This is the body that holds a small robot servo's motor and gears. Measure x from its middle and heights from the servo's base. The covers join at 4.7 and 25.4 mm, with four 2 mm screws passing through on 35.8 x 15.1.

The motor, 17 x 18 with a 5.0 x 1.0 boss, has its face at 21.4, x = -10; two M1.6 screws, 11 apart, hold it. Its pinion, 3.2 across, reaches 24.3. Gear pins of 2.0 (x = -1) and 1.5 (x = -10.2) start at 21.4 and 25.4; their feet see about 80 and 20 N. Gear 1, 15.9 across, turns on the first pin at 23.2 to 24.0. Gear 2, hollow to 7.8, starts at 24.4 on the second; its hub starts at 28.0. A 9 x 4 bearing, top at 22.9, x = 10, takes 140 N. The output gear, 17.25 across, turns above it from 26.0 up.

The top cover has a hole at x = 19.2 and a slot at x = -19.2, both at y = 4.9, for 1.6 mm pegs. The amplifier board, 16.8 wide and 0.8 thick, lies under the motor with its top at 3.3; slots in its two long edges at x = 13 take 1.0 mm pilots. The lead leaves at the output end through a soft strain relief, which needs a notch 6.4 wide from 2.65 to 5.35, across the lower seam.

The frame opening is 41 x 20.5. Greased, indoors; 50,000 a year.

The gear centres start from this piece, so one moulding in PA6-GF30 forms the seats of the motor, both pins' feet and the bearing. It is cored from both ends, with a 1.5 mm deck between motor and gears. The walls leave 0.1 mm beside the motor at the deck, and a 5.05 mm seat centres its boss.

The second pin stands almost over the motor shaft. A bridge 7.0 mm across therefore covers the motor pinion, open toward gear 1, and fits inside the hollow gear 2. A narrower nose on it rises to 27.9 and holds the pin over 2.5 mm, with 0.1 mm of float under the hub. The other pin sits 1.7 mm deep. Both seats are 0.015 mm tight.

The bearing's cup hangs below the deck. Six ribs, 0.1 mm tight on the diameter, crush round the outer ring, which asks less of the mould than a full round press fit. Webs 3 mm deep brace the cup to the walls against the 140 N.

The part in CadQuery (millimetres):

```python
"""Middle case."""

import math
import cadquery as cq

LENGTH = 40.5
WIDTH = 20.0
CORNER_R = 1.3
DRAFT = 0.5  # degrees on the walls, away from the upper seam
BOSS_DRAFT = 1.0  # degrees on bosses and pockets
LOW_SEAM, TOP_SEAM = 4.7, 25.4
LAP_H, LAP_PLAY = 0.5, 0.1  # lapped rims at both seams
TOP_LAP, LOW_LAP = 0.65, 0.75  # each lap's step, in from the outline
INSIDE_R, FLOOR_R = 0.55, 0.35  # upright and level inside corners of the chambers
DOWEL_X, DOWEL_Y, DOWEL_D, DOWEL_H = 19.2, 4.9, 1.6, 1.8  # a peg on each end wall locates the top cover
DOWEL_CRUSH = 0.06
DOWEL_LAND_D = 3.0
OUT_X, MID_X = 10.0, -1.0  # output shaft, centre pin
MOTOR_X, END_X = -10.0, -10.2  # motor, and the end pin above it
BEARING_WALL = 1.1
CRUSH_RIBS, CRUSH_RIB_R = 6, 0.4  # in each bearing's seat
MID_WALL = 1.4  # at the deck
DECK_Z, DECK_T = 22.9, 1.5
BRIDGE_D, BRIDGE_Z, BRIDGE_ROOF = 7.0, 25.7, 1.1  # boss over the motor pinion
PIN_BOSS_D, NOSE_D = 4.8, 3.1  # the end pin's seat on it
THRUST_D, THRUST_H = 4.2, 0.2  # gear 1 runs on this boss
GEAR_ROOM = 0.25  # round gear 1 and the output gear
CUP_FLOOR, WEB_H = 1.0, 3.0  # the lower bearing's cup, and the webs that brace it under the deck
RIB_XS, RIB_T, RIB_Y, FINGER_W = (1.5, 8.5), 1.0, 7.2, 1.2  # wall ribs that end on the board
PILOT_X, PILOT_Z = 13.0, 1.4  # two more ribs run on through the board's edges
SCREW_X, SCREW_Y = 35.8, 15.1
SCREW_CLEAR_D = 2.2
COLUMN_D, LOW_COLUMN_D = 4.0, 4.35  # round the screws, above and below the deck
FIX_CLEAR_D = 1.8
FIX_PITCH = 11.0
FIX_SINK_D, FIX_SINK = 3.5, 0.4  # sunk to engage 1.2 diameters
WHEEL_1 = (0.3, 52, -0.45)  # module, count, shift
OUTPUT = (0.5, 33, -0.25)
FLOAT, FACE_GAP = 0.1, 0.4  # end float at each thrust face; between faces that pass each other
EDGE, LEAD_IN = 0.1, 0.3  # chamfers on the small gears, and on seats and bores
CRUSH, PIN_PRESS, SEAT_PLAY = 0.1, 0.015, 0.05  # in moulded seats: interference of ribs, and of the pins' feet; play of what slips in
WHEEL_1_FACE = 0.8
HAT_H = 6.0
PINION_2_SHANK = 2.4  # reaches down into the hat, toward the wheel's teeth
MID_PIN_D, MID_PIN_L, END_PIN_D, END_PIN_L = 2.0, 13.8, 1.5, 9.8  # ISO 3096 needle rollers, lengths h13
LOWER_D, LOWER_W, LOWER_RELIEF_D = 9.0, 4.0, 7.6  # lower bearing; the seat's floor is relieved, so that it touches the outer ring only
RELIEF_H = 0.3
MOTOR_D = 17.0
MOTOR_BOSS_D = 5.0
MOTOR_BOSS_H = 1.0
BOARD_T = 0.8
BOARD_Z = 2.5
WIRE_D = 1.4
GROMMET_W = 6.4
GROMMET_H = 2.7
MOTOR_Z = DECK_Z - DECK_T
GEAR_1_Z = DECK_Z + THRUST_H + FLOAT
GEAR_2_Z = GEAR_1_Z + WHEEL_1_FACE + FACE_GAP
PINION_2_Z = GEAR_2_Z + HAT_H - PINION_2_SHANK
LOWER_Z = DECK_Z - LOWER_W
CUP_Z = LOWER_Z - RELIEF_H - CUP_FLOOR
PIN_TOP = MOTOR_Z + MID_PIN_L
END_PIN_Z = PIN_TOP - END_PIN_L
LEAD_Z = BOARD_Z + BOARD_T + WIRE_D / 2
NOTCH_Z = LEAD_Z - GROMMET_H / 2


def lean(height, angle=DRAFT):
    return height * math.tan(math.radians(angle))


def rounded(length, width, radius):
    return cq.Sketch().rect(length, width).vertices().fillet(radius)


def outline(inset=0.0):
    """The case's rounded rectangle."""
    return rounded(LENGTH - 2 * inset, WIDTH - 2 * inset, max(CORNER_R - inset, 0.4))


def less_corners(plan, radius):
    """A plan less four corner blocks, each rounded about its screw."""
    block = rounded(4 * radius, 4 * radius, radius)
    x, y = SCREW_X / 2 + radius, SCREW_Y / 2 + radius
    return (
        plan.reset()
        .push([(x, y), (-x, y), (-x, -y), (x, -y)])
        .each(lambda loc: block.moved(loc), mode="s")
        .reset()
    )


def drafted(plan, z, depth):
    """A solid from the section plan(0) at z, drawn in evenly by the draft; a negative depth goes down."""
    end = plan(lean(abs(depth))).moved(cq.Location(cq.Vector(0, 0, depth)))
    return cq.Workplane(origin=(0, 0, z)).placeSketch(plan(0), end).loft(ruled=True)


def frustum(base, radius, height, angle):
    """A round boss that narrows by the angle from its base; a negative height goes down."""
    end_radius = radius - lean(abs(height), angle)
    return cq.Workplane(
        obj=cq.Solid.makeCone(radius, end_radius, abs(height), cq.Vector(*base), cq.Vector(0, 0, height))
    )


def chamber(z, depth, inset, column_d, rib_xs=()):
    """Room inside the wall, less the screw columns and wall ribs, from its mouth at z; a negative depth goes down."""

    def plan(grow):
        wall = inset + grow
        section = less_corners(outline(wall), column_d / 2 + grow)
        if rib_xs:
            rib = rounded(RIB_T + 2 * grow, WIDTH - 2 * RIB_Y + 2 * grow, FLOOR_R + grow)
            section = section.push([(x, y) for x in rib_xs for y in (WIDTH / 2, -WIDTH / 2)]).each(
                lambda loc: rib.moved(loc), mode="s"
            )
        x, y = LENGTH / 2 - wall - 0.01, WIDTH / 2 - wall - 0.01
        inside = cq.selectors.BoxSelector((-x, -y, -1), (x, y, 1))
        return section.reset().vertices(-inside).fillet(INSIDE_R - grow).reset()

    return drafted(plan, z, depth)


def turned(profile):
    """Half a section, from (radius, z) points, revolved about z."""
    return cq.Workplane("XZ").polyline(profile).close().revolve(360, (0, 0, 0), (0, 1, 0))


def bore(diameter, z, depth, lead=LEAD_IN):
    """The room of a round seat with a lead-in, from its mouth at z; a negative depth goes down."""
    radius, way = diameter / 2, math.copysign(1, depth)
    return turned([(0, z), (radius + lead, z), (radius, z + way * lead), (radius, z + depth), (0, z + depth)])


def bearing_seat(outside, width, relief_d):
    """Room for an outer ring between crush ribs, up from its mouth on z = 0."""
    room = bore(outside + SEAT_PLAY, 0, width)
    rib = turned(
        [
            (0, LEAD_IN),
            (CRUSH_RIB_R - LEAD_IN, LEAD_IN),
            (CRUSH_RIB_R, 3 * LEAD_IN),
            (CRUSH_RIB_R, 3 * LEAD_IN + width),
            (0, 3 * LEAD_IN + width),
        ]
    ).translate(((outside - CRUSH) / 2 + CRUSH_RIB_R, 0, 0))
    for i in range(CRUSH_RIBS):
        room = room.cut(rib.rotate((0, 0, 0), (0, 0, 1), 30 + i * 360 / CRUSH_RIBS))
    return room.union(cq.Workplane("XY").circle(relief_d / 2).extrude(width + RELIEF_H))


def dowel_lands(depth, grow=0.0):
    """The thickened wall at both pegs, from the upper seam; a negative depth goes down."""
    radius = DOWEL_LAND_D / 2 + grow
    return frustum((-DOWEL_X, DOWEL_Y, TOP_SEAM), radius, depth, -DRAFT).union(
        frustum((DOWEL_X, DOWEL_Y, TOP_SEAM), radius, depth, -DRAFT)
    )


def tip_radius(module, count, shift):
    return module * (count / 2 + 1 + shift)


def finger(inset=0.0):
    """Section of a wall rib where it stands free."""
    return rounded(RIB_T - 2 * inset, FINGER_W - 2 * inset, FLOOR_R - inset)


def motor_pocket():
    """Centres the motor's boss and houses its pinion."""
    radius, depth = (MOTOR_BOSS_D + SEAT_PLAY) / 2, BRIDGE_Z - BRIDGE_ROOF - MOTOR_Z - MOTOR_BOSS_H
    return (
        cq.Workplane(origin=(MOTOR_X, 0, MOTOR_Z))
        .circle(radius)
        .extrude(MOTOR_BOSS_H)
        .union(frustum((MOTOR_X, 0, MOTOR_Z + MOTOR_BOSS_H), radius, depth, BOSS_DRAFT))
    )


rim, lap = TOP_SEAM + LAP_H, LOW_SEAM + LAP_H
case = drafted(outline, TOP_SEAM, LOW_SEAM - TOP_SEAM)

# Lip, clear of the top cover's columns and of the output gear
lip = (
    cq.Workplane(origin=(0, 0, TOP_SEAM))
    .placeSketch(less_corners(outline(TOP_LAP + LAP_PLAY), COLUMN_D / 2 + INSIDE_R + LAP_PLAY))
    .extrude(LAP_H)
    .cut(dowel_lands(LAP_H, 2 * LAP_PLAY))
    .cut(cq.Workplane(origin=(OUT_X, 0, TOP_SEAM)).circle(tip_radius(*OUTPUT) + GEAR_ROOM).extrude(LAP_H))
)
case = case.union(lip)

# Gear tray above the deck, and the two pegs
tray = (
    chamber(rim, DECK_Z - rim, MID_WALL - lean(rim - DECK_Z), COLUMN_D)
    .faces("<Z")
    .edges()
    .fillet(FLOOR_R)
    .cut(dowel_lands(DECK_Z - TOP_SEAM, -LEAD_IN))
)
pegs = (
    cq.Workplane(cq.Plane(origin=(0, 0, TOP_SEAM), xDir=(0, 1, 0), normal=(0, 0, 1)))
    .pushPoints([(DOWEL_Y, DOWEL_X), (DOWEL_Y, -DOWEL_X)])
    .polygon(6, DOWEL_D + DOWEL_CRUSH)
    .extrude(DOWEL_H, taper=DRAFT)
    .faces(">Z")
    .edges()
    .chamfer(LEAD_IN)
)
case = case.cut(tray).union(pegs)

# Motor and board chamber below it, less its columns and ribs and the lower bearing's cup
hold = (
    chamber(LOW_SEAM, MOTOR_Z - LOW_SEAM, MID_WALL - lean(MOTOR_Z - LOW_SEAM), LOW_COLUMN_D, (*RIB_XS, PILOT_X))
    .faces(">Z")
    .edges()
    .fillet(FLOOR_R)
)
cup = (
    frustum((OUT_X, 0, CUP_Z), LOWER_D / 2 + BEARING_WALL, MOTOR_Z - CUP_Z, -BOSS_DRAFT)
    .faces("<Z")
    .edges()
    .fillet(INSIDE_R)
)

# Webs from the cup to the walls; the centre pin stands on the end of the long one
long_web = (
    cq.Workplane(origin=(MOTOR_X + MOTOR_D / 2 + GEAR_ROOM, 0, MOTOR_Z))
    .rect(LENGTH / 2, RIB_T, centered=(False, True))
    .extrude(-WEB_H, taper=DRAFT)
)
cross_web = cq.Workplane(origin=(RIB_XS[-1], 0, MOTOR_Z)).rect(RIB_T, WIDTH).extrude(-WEB_H, taper=DRAFT)
case = case.cut(hold.cut(cup).cut(long_web).cut(cross_web))
case = case.cut(cq.Workplane(origin=(0, 0, LOW_SEAM)).placeSketch(outline(LOW_LAP)).extrude(LAP_H))

# Fingers that the board lies against, and the two pilots that locate it and key the bottom cover
finger_y = RIB_Y + FINGER_W / 2
fingers = (
    cq.Workplane(origin=(0, 0, lap))
    .pushPoints([(x, y) for x in RIB_XS for y in (finger_y, -finger_y)])
    .placeSketch(finger())
    .extrude(BOARD_Z + BOARD_T - lap)
)
pilot = drafted(finger, lap, PILOT_Z - lap).faces("<Z").edges().chamfer(2 * EDGE)
case = (
    case.union(fingers)
    .union(pilot.translate((PILOT_X, finger_y, 0)))
    .union(pilot.translate((PILOT_X, -finger_y, 0)))
)

# Top of the strain relief's notch
case = case.cut(
    cq.Workplane(origin=(LENGTH / 2, 0, NOTCH_Z)).box(
        4 * MID_WALL, GROMMET_W, GROMMET_H, centered=(True, True, False)
    )
)

# Bridge over the motor pinion, open toward gear 1, with the end pin's seat on its nose
top = PINION_2_Z - FLOAT
bridge = (
    frustum((MOTOR_X, 0, DECK_Z), BRIDGE_D / 2, BRIDGE_Z - DECK_Z, BOSS_DRAFT)
    .union(frustum((END_X, 0, DECK_Z), PIN_BOSS_D / 2, top - DECK_Z, BOSS_DRAFT))
    .cut(frustum((MID_X, 0, DECK_Z), tip_radius(*WHEEL_1) + GEAR_ROOM, top - DECK_Z, -BOSS_DRAFT))
    .union(frustum((END_X, 0, DECK_Z), NOSE_D / 2, top - DECK_Z, DRAFT))
)
case = (
    case.union(bridge)
    .cut(motor_pocket())
    .cut(bore(END_PIN_D - PIN_PRESS, top, END_PIN_Z - top, lead=LEAD_IN / 2).translate((END_X, 0, 0)))
)

# Seats of the centre pin and the lower bearing
case = (
    case.union(frustum((MID_X, 0, DECK_Z), THRUST_D / 2 + THRUST_H, THRUST_H, 45))
    .cut(
        bore(MID_PIN_D - PIN_PRESS, THRUST_H, -THRUST_H - DECK_T, lead=LEAD_IN / 2).translate((MID_X, 0, DECK_Z))
    )
    .cut(
        bearing_seat(LOWER_D, LOWER_W, LOWER_RELIEF_D)
        .rotate((0, 0, 0), (1, 0, 0), 180)
        .translate((OUT_X, 0, DECK_Z))
    )
)

# Holes for the motor screws and the case screws
case = (
    case.copyWorkplane(cq.Workplane(origin=(MOTOR_X, 0, DECK_Z)))
    .pushPoints([(0, FIX_PITCH / 2), (0, -FIX_PITCH / 2)])
    .cboreHole(FIX_CLEAR_D, FIX_SINK_D, FIX_SINK, DECK_T)
)
for x in (-SCREW_X / 2, SCREW_X / 2):
    for y in (-SCREW_Y / 2, SCREW_Y / 2):
        case = case.cut(frustum((x, y, lap), SCREW_CLEAR_D / 2 + lean(TOP_SEAM - lap), TOP_SEAM - lap, DRAFT))

result = case
```
